The telescoping thigh of an exoskeleton has a front and a rear rail that are bolted to the hip drive and stand free beyond it; this part ties them together on the wearer's side and holds a loop of cable that rolls as the thigh changes length. Measured from the hip axis, the rails' edges offer M3 threads at 158, 228 and 297, 50 to each side of the middle line, on lands from 43 to 55, and the hip's cover ends at 168 and should overlap the part. At the shortest setting a block of the knee drive, 78 wide, comes up to 294; the cable, 7.5 thick, is to be tied at 210 and 222, at 33 and 7 to one side, and 120 parts are needed a year. The knee's cover slides along the part's face toward the wearer with a gap of 0.5; its end stands at 170 at the shortest setting, a thigh of 370, and at 290 at the longest, 490.

Everything here lies in one plane, so a flat laser-cut sheet does it without bends. I use 2 mm 6061-T6, deburred and anodised.

The plate runs from 150 to 305, which puts 18 behind the hip's cover and leaves 8 beyond the last screws. It is 110 wide, flush with the rails' outer faces. Six holes of 3.4 take M3 screws into the rails.

At the far end a notch 80 wide and 12 deep lets the knee's block in, with 1 to spare on three sides. The two lugs beside it still reach the last pair of screws, so the rails stay tied near their ends.

Each cable tie has a pair of 3.4 holes, 8 apart across the cable. The tie passes through the sheet and needs no clip or screw. But on a plain face toward the wearer it would lie about 1 thick, where the knee's cover has only 0.5 to pass: the cover's edge would catch on the ties, and the thigh couldn't be set shorter than about 423. So a groove 3 wide and 1.2 deep runs in that face from hole to hole, milled before anodising, and a tie 2.5 wide lies in it, about 0.2 below the face. The cover keeps its gap of 0.5, and the 0.8 of sheet left under the tie is enough to hold a cable.

CAD program (CadQuery, mm):

```python
"""Thigh plate. Ties the rails together on the inner side and carries the loop of the knee's harness."""

import cadquery as cq

THIGHS = (370, 490)
CLEAR = {3: 3.4, 4: 4.5, 5: 5.5, 6: 6.6, 8: 9}
TAIL_HALF = 39
TIE_HOLE = 3.4
TIE_GROOVE_W, TIE_GROOVE_DEPTH = 3, 1.2  # for a tie 2.5 wide and about 1 thick
BLOCK_TO = 76
RAIL_OUT = 55
PLATE_FROM, PLATE_TO, PLATE_T = 150, 305, 2
PLATE_SCREWS, PLATE_SCREW_Y = (158, 228, 297), 50
LOOP_TIES = [(210, 33), (222, 7)]

notch = THIGHS[0] - BLOCK_TO - 1  # for the carrier block
plate = (
    cq.Workplane("XY")
    .polyline([
        (notch, TAIL_HALF + 1),
        (PLATE_TO, TAIL_HALF + 1),
        (PLATE_TO, RAIL_OUT),
        (PLATE_FROM, RAIL_OUT),
        (PLATE_FROM, -RAIL_OUT),
        (PLATE_TO, -RAIL_OUT),
        (PLATE_TO, -TAIL_HALF - 1),
        (notch, -TAIL_HALF - 1),
    ])
    .close()
    .extrude(PLATE_T)
)
plate = plate.edges("|Z").filter(lambda e: abs(e.Center().x - notch) < 0.1).fillet(2)  # inner corners of the notch
plate = plate.edges("|Z and (<X or >X)").fillet(3)

screw_holes = (
    cq.Workplane("XY")
    .pushPoints([(x, side * PLATE_SCREW_Y) for x in PLATE_SCREWS for side in (1, -1)])
    .circle(CLEAR[3] / 2)
    .extrude(PLATE_T)
)
tie_holes = (  # for cable ties
    cq.Workplane("XY")
    .pushPoints([(x, y + side * 4) for x, y in LOOP_TIES for side in (1, -1)])
    .circle(TIE_HOLE / 2)
    .extrude(PLATE_T)
)
tie_grooves = (  # sinks the ties in the face toward the wearer, which the knee's cover passes
    cq.Workplane("XY")
    .pushPoints(LOOP_TIES)
    .rect(TIE_GROOVE_W, 8)
    .extrude(TIE_GROOVE_DEPTH)
)

result = plate.cut(screw_holes).cut(tie_holes).cut(tie_grooves)
```
